- Axle beam of a 15 kg robot mower; the same part serves front and rear. 120,000 a year.
- Datum: the beam's middle, 153 mm above the ground; x along the beam.
- Ends at x = ±97: an upright with a 21.2 × 16.2 mm socket, held by two M4 screws 10.4 mm apart, 3.5 mm above the middle.
- Front: rocks 4° each way on a fore-and-aft bush, 10 mm outside and 20 mm long, at x = 0. A 6 × 3 mm magnet sits on top there, sunk 1 mm.
- Both: 4.2 mm screws pass down through it at x = ±28. At the front they hold guides that close round it at x = 38 to 49 and take its twist; at the rear they enter the body, and plates press on its top there.
- It passes body windows 25 wide and 24.9 high at x = ±63, whose edges end the rocking.
- A 4.4 mm lead comes up from each upright at x = ±82.5 and runs inward. Its connector, 8 mm across, sits in the upright, so it must pass through the beam's floor there.
- Loads: 147 N upward at x = 170.5; or 82 N of thrust at the ground.

Twist governs: 82 N × 153 mm = 12.6 N m. A closed tube would take it best, but a finished lead must go in, so I use a channel open at the top. The channel's drafted sides also leave a die freely, and 120,000 a year suits die-cast A380.

Height comes from the window: 8 + 63 × tan 4° = 12.4 mm, just its half height, so the beam is 16 mm high. It is 21 mm wide. Sides of 3.8 mm on a 2.8 mm floor give about 90 MPa in shear at the lead's 12 × 9 mm floor window, the weakest place. That is close to A380's yield in shear, so this case must be tested. With 147 N on one wheel, bending at the screw hole at x = 28 is about 55 MPa.

The middle stays solid round the bush, with a cross wall on each side, and 6 mm end walls take the M4 threads. Only the bush's bore is reamed, and the ends are milled and tapped.

Without draft the end faces would drag in the die over their 16 mm. The casting's ends therefore have the sides' 1.5°, which is 0.4 mm, with 0.2 mm of stock at the underside and 0.6 mm at the top, milled off flat at x = ±97. The screw holes in the floor widen upward by 2°, so that their pins draw out too. Sharp inside corners between floor and sides would add to the stress where the twist is worst, so they have a 1.5 mm radius. The lead's 8 mm connector would have no play in a window 8 mm wide, so the window is 9 mm wide; the shear there is still about 90 MPa.

CAD program (CadQuery, mm):

```python
"""Beam. Die-cast channel, the same at both axles; the motors' leads lie in it."""

import math
import cadquery as cq

FIXING = {2.2: (5.2, 1.7, 2.6), 2.9: (6.2, 2.3, 3.3), 3.5: (7.4, 2.7, 4), 4.2: (8.6, 3.3, 4.6)}  # tapping screw: boss, pilot hole, clearance hole
BEAM_HOLE_X = 28
MAGNET_SEAT = 1
MAGNET = (6, 3)
BUSH = (8.05, 10, 20)
BEAM, BEAM_HALF, BEAM_WALL, BEAM_END, BEAM_SCREW_Y, BEAM_SCREW_UP = (21, 16), 97, 2.8, 6, 5.2, 3.5
BEAM_SIDE, BEAM_TAP = 3.8, (7.5, 9)  # the channel's sides, which the wheels' thrust twists; depth of thread and hole in its ends
BEAM_BLEND = 1.5  # radius between the channel's floor and sides
SIDES = (1, -1)


def tan(degrees):
    return math.tan(math.radians(degrees))


def block(x, width, length, root, tip, r, draft):
    """A drafted block that has its size at root and narrows down toward tip."""
    return (
        cq.Workplane("XY", origin=(x, 0, root))
        .rect(width, length)
        .extrude(tip - root, taper=draft)
        .edges()
        .filter(lambda e: e.BoundingBox().zlen > 1)
        .fillet(r)
    )


def peg(x, y, d, root, tip, draft):
    """A drafted core pin that is d across at its tip, below its root."""
    return cq.Solid.makeCone(d / 2 + (root - tip) * tan(draft), d / 2, root - tip, cq.Vector(x, y, root), cq.Vector(0, 0, -1))


def drilled(x, y, z, way, depths, d):
    """A tapped hole along X; in the beam it breaks through the end wall into the channel."""
    thread, hole = depths
    core = d - 0.7
    profile = [(0, 0), (0, d / 2), (way * thread, d / 2), (way * thread, core / 2), (way * hole, core / 2), (way * (hole + 0.3 * core), 0)]
    return cq.Workplane("XY", origin=(x, y, z)).polyline(profile).close().revolve(360, (0, 0, 0), (1, 0, 0))


width, tall = BEAM
foot = width / 2 - tall * tan(1.5)
beam = (
    cq.Workplane("YZ")
    .polyline([(-foot, -tall / 2), (foot, -tall / 2), (width / 2, tall / 2), (-width / 2, tall / 2)])
    .close()
    .extrude(BEAM_HALF, both=True)
)

bays = [(7.6, 18), (20.4, BEAM_HALF - BEAM_END)]
for a, b in bays:
    for s in SIDES:
        room = block(s * (a + b) / 2, b - a, width - 2 * BEAM_SIDE, tall / 2 + 0.5, BEAM_WALL - tall / 2, 2, 2.5)
        beam = beam.cut(room.faces("<Z").edges().fillet(BEAM_BLEND))

spread = tall * tan(3)
for s in SIDES:
    beam = beam.cut(block(s * 81.5, 12 + spread, 9 + spread, 0, -tall, 3, 3))  # the lead's connector passes them
    beam = beam.cut(peg(s * BEAM_HOLE_X, 0, FIXING[4.2][2], 0, -tall / 2 - 0.1, 2))

beam = beam.cut(cq.Workplane("XZ").circle(BUSH[1] / 2).extrude(15, both=True))
beam = beam.cut(cq.Workplane("XY", origin=(0, 0, tall / 2 - MAGNET_SEAT)).circle((MAGNET[0] + 0.1) / 2).extrude(tall / 2 + MAGNET_SEAT))

for s in SIDES:
    for u in SIDES:
        beam = beam.cut(drilled(s * BEAM_HALF, u * BEAM_SCREW_Y, BEAM_SCREW_UP, -s, BEAM_TAP, 4))

result = beam
```
